A quadcopter's four arms are clamped from above by this plate, which also carries the electronics.

Datum: the aircraft's centre, x aft, y to the right, mm.

- Arms 15 mm wide lie under it, 49.7° from the x axis. Each has an M3 screw at (±29.1, ±34.3).
- The arms are 5 mm thick, and their roots meet at the centre. Under them lies a bottom plate of 2.5 mm phenolic laminate, which the arm and board screws clamp to them and which shares their load.
- Circuit boards: M3 screws on a 30.5 mm square about the centre. The lowest board runs hot.
- All these screws are driven from below, with no access to a nut above.
- Columns stand on it at (±26, ±15) and (101, ±9.5), with M3 screws from below.
- A video transmitter, cooling fins down, is centred at x = 61: four M2 on a 20 mm square.
- A capacitor, 10 mm in diameter, lies along x from 19 to 39, its axis 3.5 mm above the plate.
- Load: each arm is pushed up by 25 N, 162 mm from the centre, in bursts.
- 2,000 a year.

I rout the plate from 2.5 mm phenolic laminate, which does not conduct under the boards.

Four ears as wide as the arms reach 50 mm from the centre and hold each arm down past its screw. Behind them the plate narrows to a tail for the transmitter and the rear columns.

Nobody can hold a nut above, so the eight arm and board holes are 4.2 mm, for press nuts. The screws draw the nuts' flanges down onto the plate. Column holes are 3.2 mm and transmitter holes 2.2 mm.

The capacitor's underside comes 1.5 mm below the plate's top face, so it lies in a 21 x 8.4 mm window with room for adhesive. A 26 x 11 mm window under the fins lets air through. The 12 mm hole under the hot board does not, since the arms' roots and the bottom plate close it from below.

I estimate that the plate stands about 28 N a rotor as a lasting load. That is little above the 25 N and has to be tested.

CAD program (CadQuery, mm):

```python
"""Middle plate."""

import math
import cadquery as cq

MOTOR_X, MOTOR_Y = 105, 124
ARM_ANGLE = math.degrees(math.atan2(MOTOR_Y, MOTOR_X))
PLATE_T = 2.5
MID_COLUMN = (26, 15)
REAR_COLUMN = (101, 9.5)
STACK = 30.5  # the 30.5 x 30.5 pattern of flight boards
ARM_SCREW_R = 45
M2_HOLE = 2.2
M3_HOLE = 3.2
PRESS_NUT_HOLE = 4.2
ARM_ROOT_W = 15
EAR_R, WAIST_Y = 50, 23
CAP_L = 20
CAP_AT = (19, 16.5)
BED_L = 21
BED_W = 8.4
VTX_X = 61
VTX_PATTERN = 20


def bends(corners):
    """For corners (x, y, radius): where each one's arc starts, its middle and its end."""
    points = [cq.Vector(x, y) for x, y, _ in corners]
    out = []
    for k, (p, (_, _, r)) in enumerate(zip(points, corners)):
        a = (points[k - 1] - p).normalized()
        b = (points[(k + 1) % len(points)] - p).normalized()
        half = a.getAngle(b) / 2
        run = r / math.tan(half)
        out.append((p + a * run, p + (a + b).normalized() * (r / math.sin(half) - r), p + b * run))
    return out


def outline(corners):
    """A closed wire through corners (x, y, radius)."""
    turns = bends(corners)
    last = turns[-1][-1]
    wire = cq.Workplane("XY").moveTo(last.x, last.y)
    for start, middle, end in turns:
        wire = wire.lineTo(start.x, start.y).threePointArc(middle, end)
    return wire.close()


def flipped(corners):
    return [(c[0], -c[1], *c[2:]) for c in corners]


def both_halves(half):
    """The right half's corners, followed by their mirror images."""
    return half + flipped([c for c in reversed(half) if c[1]])


def pair(x, y):
    return [(x, y), (x, -y)]


def four(x, y):
    return pair(x, y) + pair(-x, y)


def turned(x, y, angle):
    c, s = math.cos(math.radians(angle)), math.sin(math.radians(angle))
    return x * c - y * s, x * s + y * c


def on_arm(along, across):
    """A point of the rear right arm, in the frame."""
    return turned(along, across, ARM_ANGLE)


STACK_HOLES = four(STACK / 2, STACK / 2)
ARM_SCREWS = four(*on_arm(ARM_SCREW_R, 0))
MID_COLUMNS = four(*MID_COLUMN)
VTX_HOLES = [(VTX_X + x, y) for x, y in four(VTX_PATTERN / 2, VTX_PATTERN / 2)]
TAIL = [(93, 17.7, 6), (106, 12.5, 4), (106, 6, 3), (103, 0, 4)]


def ear():
    """The corners of a plate's ear over the rear right arm, from the waist round to the back."""
    half = ARM_ROOT_W / 2
    waist = (WAIST_Y - on_arm(0, half)[1]) / on_arm(1, 0)[1]
    return [(*on_arm(u, v), r) for u, v, r in ((waist, half, 10), (EAR_R, half, 4.5), (EAR_R, -half, 4.5), (39, -half, 3))]


def front_ear():
    return [(-x, y, r) for x, y, r in reversed(ear())]


def window(x, length, width, r):
    """A cutter for a rounded window centred at x."""
    return cq.Workplane("XY").center(x, 0).rect(length, width).extrude(PLATE_T).edges("|Z").fillet(r)


half = [(-28, 0, 5), (-32, 8, 4), (-32, 17, 4)] + front_ear() + ear() + [(38, 19, 4)] + TAIL
plate = (
    outline(both_halves(half))
    .extrude(PLATE_T)
    .cut(cq.Workplane("XY").circle(6).extrude(PLATE_T))
    .cut(window(CAP_AT[0] + CAP_L / 2, BED_L, BED_W, 2))
    .cut(window(VTX_X, 26, 11, 3))
)
plate = (
    plate.faces(">Z")
    .workplane(origin=(0, 0, PLATE_T))
    .pushPoints(STACK_HOLES + ARM_SCREWS)
    .hole(PRESS_NUT_HOLE)
    .pushPoints(MID_COLUMNS + pair(*REAR_COLUMN))
    .hole(M3_HOLE)
    .pushPoints(VTX_HOLES)
    .hole(M2_HOLE)
)

result = plate
```
